- One of two short pins on which an exoskeleton's knee turns. A cord crosses the axis between them, so neither may reach the middle.
- Datum: the fork cheek's outer face, on the knee axis.
- Cheek: 7.9 mm thick, with a 15 mm H7 bore and an 18.6 mm counterbore 1 mm deep.
- Tongue: an 8 mm dry bush, from 8.0 to 13.5 mm deep. Its mouth is rounded by 1 mm, so it bears from 9.0 mm. The cord's slot begins at 14.5 mm.
- A 12 mm washer lies on the cheek, its centre 12.9 mm from the axis.
- Load: 2.2 kN across the axis in a deep squat. The knee swings through 135°.
- It must come out from outside, with the leg assembled.
- Yearly need: eight.

The pin is a cantilever, so its hold in the cheek matters most. I turn it from 42CrMo4 with a 15.04 mm seat, pressed into the 15 mm bore, which is 6.9 mm long below the counterbore.

The journal is 7.98 mm and ends at 14 mm, half a millimetre short of the cord's slot. The load acts in the middle of the bush's bearing length, 3.35 mm from the cheek. Less the 4 mm hole, the journal's section modulus is 47 mm³, so it sees 2200 × 3.35 / 47 = 157 MPa, which this steel carries easily. A 0.4 mm radius eases its root.

The 18 mm head is 1 mm thick and sits flush in the counterbore. The washer laps over it by about 2 mm, so the pin cannot creep out. An M4 thread runs right through for a puller screw. The pin is blackened.

The part in FreeCAD (millimetres):

```python
"""Knee pin. One of two stubs, so that the cord can cross the knee axis. Its wide seat fills the cheek, and its head lies between cheek and washer. A screw in its thread pulls it out."""

import math
import FreeCAD as App
import Part
from FreeCAD import Vector

LEAD_IN = 0.4
END_PLAY = 0.1
TONGUE_W = 18
STUB_L = 14
PULLER = 4
JOURNAL_D = 7.98
BUSH_T = 1
FORK_GAP = TONGUE_W + 2 * (BUSH_T + END_PLAY)
KNEE_W = 36
STUB_HEAD = (18, 1)
STUB_SEAT = 15
STUB_PRESS = 0.04

(head, sunk), seat, journal, cheek = STUB_HEAD, (STUB_SEAT + STUB_PRESS) / 2, JOURNAL_D / 2, (KNEE_W - FORK_GAP) / 2

lower = Part.makePolygon([
    Vector(PULLER / 2, 0, 0),
    Vector(head / 2, 0, 0),
    Vector(head / 2, 0, sunk),
    Vector(seat, 0, sunk),
    Vector(seat, 0, cheek - LEAD_IN),
    Vector(seat - LEAD_IN, 0, cheek),
    Vector(journal + LEAD_IN, 0, cheek),
])
middle = LEAD_IN * (1 - math.sqrt(0.5))
corner = Part.Arc(
    Vector(journal + LEAD_IN, 0, cheek),
    Vector(journal + middle, 0, cheek + middle),
    Vector(journal, 0, cheek + LEAD_IN),
).toShape()
upper = Part.makePolygon([
    Vector(journal, 0, cheek + LEAD_IN),
    Vector(journal, 0, STUB_L - LEAD_IN),
    Vector(journal - LEAD_IN, 0, STUB_L),
    Vector(PULLER / 2, 0, STUB_L),
    Vector(PULLER / 2, 0, 0),
])
profile = Part.Face(Part.Wire(lower.Edges + [corner] + upper.Edges))
pin = profile.revolve(Vector(0, 0, 0), Vector(0, 0, 1), 360)

result = pin
Part.show(result)
```
